Our welding positioner stands on two box-section legs, 100 mm wide, lying along the floor. Each leg needs a footing near either end that spreads its load and takes an M16 floor anchor beside the leg. A hose mast of 80 mm square tube needs the same kind of footing, with an anchor on each of two opposite sides. One design should serve all five places in a cell, 100 pieces a year.

Legs and mast are mild steel and stand centred on it. The anchor's washer is 32 mm across and must sit flat, clear of the joint. When the positioner swings a heavy load over, expect up to 4 kN of lift on one anchor. Floors are ordinary workshop concrete.

A flat plate does all of this, so I cut it by laser from S235, which welds readily to the tubes. It is 170 by 200 mm with 10 mm corner radii.

The 200 mm side lies across the leg and leaves 50 mm on each side of it. A 17.5 mm hole sits 78 mm from the middle on both sides. The washer then stays 12 mm clear of the leg for the weld and 6 mm inside the plate's edge. Two holes let the same piece suit either leg, left or right, and the mast uses both.

At 20 mm the plate is stiff. With 4 kN on the anchor and 28 mm from there to the leg's wall, bending is 4,000 x 28 / 11,300, or 10 MPa. The anchor therefore pulls on a plate that stays flat.

The part in CadQuery (millimetres):

```python
"""Floor pad."""

import cadquery as cq

CLEAR = {3: 3.4, 4: 4.5, 5: 5.5, 6: 6.6, 8: 9, 10: 11, 12: 13.5, 16: 17.5, 20: 22}
SLAB_T = 20

result = (
    cq.Workplane("XY")
    .box(170, 200, SLAB_T, centered=(True, True, False))
    .edges("|Z")
    .fillet(10)
    .pushPoints([(0, -78), (0, 78)])
    .circle(CLEAR[16] / 2)
    .cutThruAll()
)
```
